- Holds a screw's thrust bearing in its seat. Distances run forward from the bearing's front face.
- Bearing: outer ring 22 mm outside, 18.5 inside; inner ring 12.5 outside. Only the outer ring may be touched.
- Seat: 23 mm clear bore from 0 to 1.5, then an M24 x 1 thread to 7.5.
- The turning screw passes through: collar 11.5 mm across from 0 to 4, then 10 mm.
- A rubber buffer, 27 mm outside and 13 inside, must lie on a flat face at 7.5. A nut may push on it with 0.5 kN.
- Thrust 120 N forward in work, 0.5 kN at stall.
- Access from the front only, before the buffer goes in.
- Greased, indoors; 1,000 a year.

Forward thrust passes through a short thread, so I take steel, and a free-cutting grade because the whole piece is turned from bar. It is 7.5 mm long, which brings its front face level with the buffer's seat.

The M24 x 1 thread takes the front 4.5 mm. Behind it a plain nose, 21.6 mm across, passes through the clear bore to the bearing. The nose is hollowed to 19 mm, so it presses on the outer ring alone and stays clear of the seal and inner ring. The front 4 mm keep a 13 mm bore: 0.75 mm a side round the collar, and a broad face under the buffer.

Two holes of 2.5 mm, 17 mm apart in the front face, take a pin spanner. Blackening is enough protection in grease.

The model, in build123d:

```python
"""Bearing retainer. z = 0 is its front face and z points to the rear, so the bearing's front face is at z = 7.5."""

import math
from build123d import *

EDGE = 0.5
BREAK = 0.3
THREAD_START = 0.6
RELIEF_DEPTH = 0.75
DRILL_POINT = 140
NUT_ROOM_D = 19
RETAINER_THREAD, RETAINER_L, RETAINER_THREAD_L, RETAINER_NOSE_D, RETAINER_BORE, RETAINER_WEB = 24, 7.5, 4.5, 21.6, 13, 4
RETAINER_PINS = 17
PIN_D, PIN_DEPTH = 2.5, 2  # holes for a pin spanner


def chamfered(corners):
    """(diameter, z) points of a line of (diameter, z) or (diameter, z, chamfer) corners."""
    points = []
    for k, (d, z, *size) in enumerate(corners):
        if not size:
            points.append((d, z))
            continue
        for next_d, next_z, *_ in (corners[k - 1], corners[(k + 1) % len(corners)]):
            share = size[0] / math.hypot((next_d - d) / 2, next_z - z)
            points.append((d + (next_d - d) * share, z + (next_z - z) * share))
    return points


def half_section(*corners):
    """The sketch that a round piece is revolved from, about z."""
    with BuildSketch(Plane.XZ) as sketch:
        with BuildLine():
            Polyline([(d / 2, z) for d, z in chamfered(corners)], close=True)
        make_face()
    return sketch.sketch


def blind_hole(d, depth, mouth_d=0, mouth_depth=0, point=DRILL_POINT, lead_in=0):
    """A drilled hole from z = 0 down, with its point; its mouth may be tapped or reamed to mouth_d."""
    mouth = [(mouth_d, -lead_in), (mouth_d, -mouth_depth), (d, -mouth_depth)] if mouth_d else [(d, 0)]
    if lead_in:
        mouth.insert(0, (mouth_d + 2 * lead_in, 0))
    with BuildPart() as hole:
        revolve(half_section((0, 0), *mouth, (d, -depth), (0, -depth - d / 2 / math.tan(math.radians(point / 2)))), Axis.Z)
    return hole.part


def pin_hole(d):
    """For a pin spanner."""
    return blind_hole(d, PIN_DEPTH, point=118)


with BuildPart() as retainer:
    revolve(half_section(
        (RETAINER_THREAD, 0, THREAD_START), (RETAINER_THREAD, RETAINER_THREAD_L, RELIEF_DEPTH), (RETAINER_NOSE_D, RETAINER_THREAD_L), (RETAINER_NOSE_D, RETAINER_L, BREAK),
        (NUT_ROOM_D, RETAINER_L), (NUT_ROOM_D, RETAINER_WEB), (RETAINER_BORE, RETAINER_WEB), (RETAINER_BORE, 0, EDGE)), Axis.Z)
    with Locations(Plane.XY.rotated((180, 0, 0))):
        with PolarLocations(RETAINER_PINS / 2, 2):
            add(pin_hole(PIN_D), mode=Mode.SUBTRACT)

result = retainer.part
```
